Each elbow and wrist of a twin-arm robot has a stainless post with an M17 × 1 thread, on which this part clamps the inner rings of two 17 × 26 × 5 mm ball bearings, 1,200 a year at four per robot. From the upper bearing's face, where the inner ring ends at 19.9 mm diameter and the turning outer ring begins at 20.4 mm, there are 4 mm up to a step in the elbow post on which a pulley sits, and at the wrist a 26 mm hole turns round the part. It is tightened with an open spanner before those neighbours go on, must stay put under reversing motion, and works in clean air.

The nut may touch the inner ring but not the outer one beside it. A boss of 19.6 mm diameter and 0.5 mm height does that and holds the rest of the nut clear of the turning ring.

The height is 4 mm, level with the step under the elbow's pulley. The outside is 24 mm, which leaves 1 mm all round in the wrist's hole. A hexagon inside that outline would measure only 20.8 mm across. Two flats, 22 mm apart, take the spanner instead and leave 2.5 mm of wall over the thread.

I turn and tap it from C360 brass. It cuts quickly and doesn't seize on a stainless thread as a stainless nut can. Nickel plating keeps it from tarnishing. Thread lock secures it, since 4 mm leaves no height for a second nut.

CAD program (CadQuery, mm):

```python
"""Bearing nut."""

import cadquery as cq

NUT_H = 4

# The half section of the nut in the XZ plane, turned about Z
nut = (
    cq.Workplane("XZ")
    .polyline([
        (17 / 2, 0),
        (19.6 / 2, 0),
        (19.6 / 2, 0.5),
        (24 / 2, 0.5),
        (24 / 2, NUT_H),
        (17 / 2, NUT_H),
    ])
    .close()
    .revolve(360, (0, 0), (0, 1))
    .edges(cq.selectors.RadiusNthSelector(-1))
    .chamfer(0.3)
)

# Two flats, 22 apart
flats = (
    cq.Workplane("XY")
    .pushPoints([(12.5, 0), (-12.5, 0)])
    .rect(3, 16)
    .extrude(NUT_H)
)

result = nut.cut(flats)
```
